The wash bottles of our plate washer are under air pressure, normally 35 kPa and 45 kPa at most. I need the seal between cap and bottle.

The bottle's rim is 47 inside and 53 outside, and the cap is 53 inside. Four things pass through the cap on a 13 mm radius: two M6 hose fittings at 225 and 315 degrees, and two level probes with plain 4.5 mm shanks at 45 and 135 degrees. The fittings seal above the cap by themselves. The probes don't, and each has a 7 mm collar that stops 1.6 mm below the cap's inner face. The nuts of the fittings stop there too.

Contents are salty buffer with detergent. Caps come off daily. Two per machine, 800 a year.

One disc can seal the rim and both probes, so there are no loose rings to lose when the cap comes off. Silicone stands the buffer and recovers after daily squeezing.

The sheet is 2 mm thick. The collars stop at 1.6 mm, which squeezes it by 20 %, and because they stop there the probes can't be overtightened. The disc is 52 mm across, 0.5 mm clear of the cap all round, and covers 2.5 mm of the rim's width.

The probe holes are 4.2 mm for 4.5 mm shanks, so they grip before the collars press. The fitting holes are 5.7 mm for M6. That grip also keeps the disc in the cap when it is unscrewed.

At 45 kPa the air pushes on the cap with 0.045 x 1735 mm² = 78 N, which the cap's thread carries. Cutting by laser needs no die for 800 discs a year.

CAD program (FreeCAD, mm):

```python
"""Supply liner."""

import math

import FreeCAD as App
import Part
from FreeCAD import Vector


def sin(degrees):
    return math.sin(math.radians(degrees))


def cos(degrees):
    return math.cos(math.radians(degrees))


LINER_T, LINER_GRIP = 2, 0.3
SUPPLY_NECK = 53
SUPPLY_PORTS = [(13, a) for a in (225, 315, 45, 135)]
PROBE_SHANK = 4.5


def cap_holes(ports, play):
    """For two fittings M6 and the shanks of two probe heads."""
    return [(radius * cos(a), radius * sin(a), d + play) for (radius, a), d in zip(ports, (6, 6, PROBE_SHANK, PROBE_SHANK))]


neck = SUPPLY_NECK
ports = SUPPLY_PORTS

liner = Part.makeCylinder(neck / 2 - 0.5, LINER_T)
for x, y, d in cap_holes(ports, -LINER_GRIP):
    liner = liner.cut(Part.makeCylinder(d / 2, LINER_T + 2, Vector(x, y, -1)))

result = liner
Part.show(result)
```
